Four motors hang under this deck of a small camera drone, and the battery is strapped on top of it, on a flat surface. Measured from the craft's centre (x left, y rear, mm), the motors sit at (±46, ±38.5), each on four M2 screws on a 9 mm circle in line with the axes, and each lifts with up to 2.1 N; the hull takes M2 screws at (±11.5, −25) and (±8.8, 48.3), and a control board hangs from four more on a 25.5 mm square centred at (0, 3.4). A sprung nose 16 mm wide enters from the front between y −31 and −23.4, the 13 mm wide video unit in it reaches on to y −22.1, and both need 0.8 mm of room on each side; a 20 mm strap passes down on both sides of the battery near x ±21 and crosses under the deck, and 5,000 decks are needed a year in dry use.

Stiff arms at low mass are the task, so I mill the deck from 2.5 mm 7075-T6 sheet. One set-up from above does all the cutting.

Each motor pad is carried by struts around a window, which removes metal between them. The front diagonal strut is 5.9 mm wide at its root. Carrying 2.1 N alone at 34 mm, it would see 71 N mm / 6.1 mm³ = 12 MPa, far below the alloy's strength.

- **Fork:** it is 17.6 mm wide, which leaves the nose 0.8 mm on each side. Behind y −22.2 it narrows to 14.6 mm, which leaves the video unit the same.
- **Strap slots:** 21 x 3.3 mm at x ±20.9. Their upper and lower edges have a 0.3 mm bevel. The strap turns under the deck on the lower ones: left sharp, they could cut it, and the battery would fall. A back-chamfering cutter that passes the 3.3 mm slot cuts the lower bevel from above, in the same set-up; the fixture is hollowed under the slots to give it room.
- **Screws under the battery:** hull and board screws are countersunk, so the battery lies flat. The motor screws lie outside its area and keep plain 2.2 mm holes.

Shallow 0.5 mm pockets mark the upper face.

CAD program (FreeCAD, mm):

```python
"""Motor plate."""

import FreeCAD as App
import Part
from FreeCAD import Vector
from math import cos, radians, sin, tan

MOTOR_X, MOTOR_Y = 46, 38.5  # 120 on the diagonal
PLATE_T = 2.5
BEVEL = 0.3
M2_CLEAR = 2.2
M2_SINK = 4.5
NOSE_POST = (11.5, -25)
REAR_POST = (8.8, 48.3)
STACK_Y, STACK_PITCH = 3.4, 25.5  # the 25.5 mm whoop pattern
MOTOR_PCD, SHAFT_HOLE, PAD_TIP, PAD_CORNER = 9, 5, 8.2, 2.2
FORK_X = 8.8
PLATE_EDGE = [(7.3, -14.3, 1), (7.3, -22.2, 0.5), (FORK_X, -22.2, 0.8), (FORK_X, -30.8, 0.4), (10, -30.8, 0.8), (10.6, -33, 0.8), (MOTOR_X - PAD_TIP - 0.2, 0.2 - MOTOR_Y, 2),  # nose fork, front strut
              (MOTOR_X, -MOTOR_Y - PAD_TIP, PAD_CORNER), (MOTOR_X + PAD_TIP, -MOTOR_Y, PAD_CORNER), (46.4, -30.7, 1.5), (44.1, -30.7, 1.5), (26, -12, 4),  # front pad, diagonal strut
              (26, 12.5, 4), (44.2, 30.7, 1.5), (46.4, 30.7, 1.5), (MOTOR_X + PAD_TIP, MOTOR_Y, PAD_CORNER), (MOTOR_X, MOTOR_Y + PAD_TIP, PAD_CORNER),  # rear arm and pad
              (38.2, 38.9, 1.5), (38.2, 36.7, 1.5), (32.8, 31.3, 3), (12.3, 47.6, 3), (12.3, 54.5, 1)]  # rear strut, tail
FRONT_WINDOW = [(15.5, -29, 1), (15.5, -24.5, 1.5), (20.9, -15.3, 1.2), (43, -35.6, 1.7)]
REAR_WINDOW = [(19.9, 17.2, 1.2), (31, 27.9, 2), (11.5, 38.9, 1.5)]
STRAP_SLOT, STRAP_AT = (21, 3.3), (20.9, 4)
SIDE_POCKET = [(4.3, STACK_Y, 1), (12.6, -4.5, 1), (15, -4.5, 1), (15, 11.3, 1), (12.6, 11.3, 1)]
FRONT_POCKET = [(8.6, -10.4, 1), (8.6, -6.2, 1), (0, -0.6, 1)]
TICK, TICK_AT, POCKET_DEPTH = (3.2, 1), (9.4, 7.9), 0.5
ROTORS = {"front left": (1, -1, 1, 95), "front right": (-1, -1, -1, 96), "rear left": (1, 1, -1, 113), "rear right": (-1, 1, 1, 24)}  # side, end, hand, blade angle


def outline(corners):
    """A face through corners (x, y, radius), each rounded by its radius."""
    points, edges, ends = [Vector(x, y, 0) for x, y, _ in corners], [], []
    for k, (_, _, r) in enumerate(corners):
        p = points[k]
        a, b = (points[k - 1] - p).normalize(), (points[(k + 1) % len(points)] - p).normalize()
        half = a.getAngle(b) / 2
        ends.append((p + a * (r / tan(half)), p + (a + b).normalize() * (r / sin(half) - r), p + b * (r / tan(half))))
    for k, (start, middle, end) in enumerate(ends):
        edges.append(Part.LineSegment(ends[k - 1][2], start).toShape())
        edges.append(Part.Arc(start, middle, end).toShape())
    return Part.Face(Part.Wire(edges))


def slot(length, width, x, y, angle):
    """A round-ended slot of the given overall length, centred on (x, y)."""
    r = width / 2
    a = length / 2 - r
    edges = [Part.LineSegment(Vector(-a, -r, 0), Vector(a, -r, 0)),
             Part.Arc(Vector(a, -r, 0), Vector(a + r, 0, 0), Vector(a, r, 0)),
             Part.LineSegment(Vector(a, r, 0), Vector(-a, r, 0)),
             Part.Arc(Vector(-a, r, 0), Vector(-a - r, 0, 0), Vector(-a, -r, 0))]
    face = Part.Face(Part.Wire([e.toShape() for e in edges]))
    face.Placement = App.Placement(Vector(x, y, 0), App.Rotation(Vector(0, 0, 1), angle))
    return face


def flipped(corners):
    return [(-c[0], *c[1:]) for c in reversed(corners)]


def both(half):
    """The corners of a left half, followed by those of the right."""
    return half + [c for c in flipped(half) if c[0]]


def pair(x, y):
    return [(x, y), (-x, y)]


def polar(radius, angle, about=(0, 0)):
    return about[0] + radius * cos(radians(angle)), about[1] + radius * sin(radians(angle))


MOTORS = [(side * MOTOR_X, end * MOTOR_Y) for side, end, _, _ in ROTORS.values()]
STACK = [(x * STACK_PITCH / 2, STACK_Y + y * STACK_PITCH / 2) for y in (-1, 1) for x in (1, -1)]
MOTOR_SCREWS = [polar(MOTOR_PCD / 2, angle, at) for at in MOTORS for angle in (0, 90, 180, 270)]
DECK_SCREWS = STACK + pair(*NOSE_POST) + pair(*REAR_POST)


def motor_plate_blank():
    up = Vector(0, 0, PLATE_T)
    openings = [outline(w).extrude(up) for half in (FRONT_WINDOW, REAR_WINDOW) for w in (half, flipped(half))]
    openings += [slot(*STRAP_SLOT, x, y, 90).extrude(up) for x, y in pair(*STRAP_AT)]
    openings += [Part.makeCylinder(SHAFT_HOLE / 2, PLATE_T, Vector(x, y, 0)) for x, y in MOTORS]
    return outline(both(PLATE_EDGE)).extrude(up).cut(openings)


def motor_plate_pockets():
    faces = [outline(SIDE_POCKET), outline(flipped(SIDE_POCKET)), outline(both(FRONT_POCKET))]
    for side in (1, -1):
        for end in (1, -1):
            faces.append(slot(*TICK, side * TICK_AT[0], STACK_Y + end * TICK_AT[1], side * end * 43))
    floor = Vector(0, 0, PLATE_T - POCKET_DEPTH)
    return [f.translated(floor).extrude(Vector(0, 0, POCKET_DEPTH)) for f in faces]


def at_slot(c):
    return abs(abs(c.x) - STRAP_AT[0]) < STRAP_SLOT[1] and abs(c.y - STRAP_AT[1]) < STRAP_SLOT[0] / 2 + 0.1


plate = motor_plate_blank()
plate = plate.makeChamfer(BEVEL, [e for e in plate.Edges if e.CenterOfMass.z > PLATE_T - 0.001])
# the battery strap turns on the slots' lower edges
plate = plate.makeChamfer(BEVEL, [e for e in plate.Edges if e.CenterOfMass.z < 0.001 and at_slot(e.CenterOfMass)])
plate = plate.cut(motor_plate_pockets())
plate = plate.cut([Part.makeCylinder(M2_CLEAR / 2, PLATE_T, Vector(x, y, 0)) for x, y in MOTOR_SCREWS + DECK_SCREWS])
# 90 degree countersinks, as deep as their radius
sink = M2_SINK / 2 + 0.05
plate = plate.cut([Part.makeCone(0, sink, sink, Vector(x, y, PLATE_T - sink)) for x, y in DECK_SCREWS])

result = plate
Part.show(result)
```
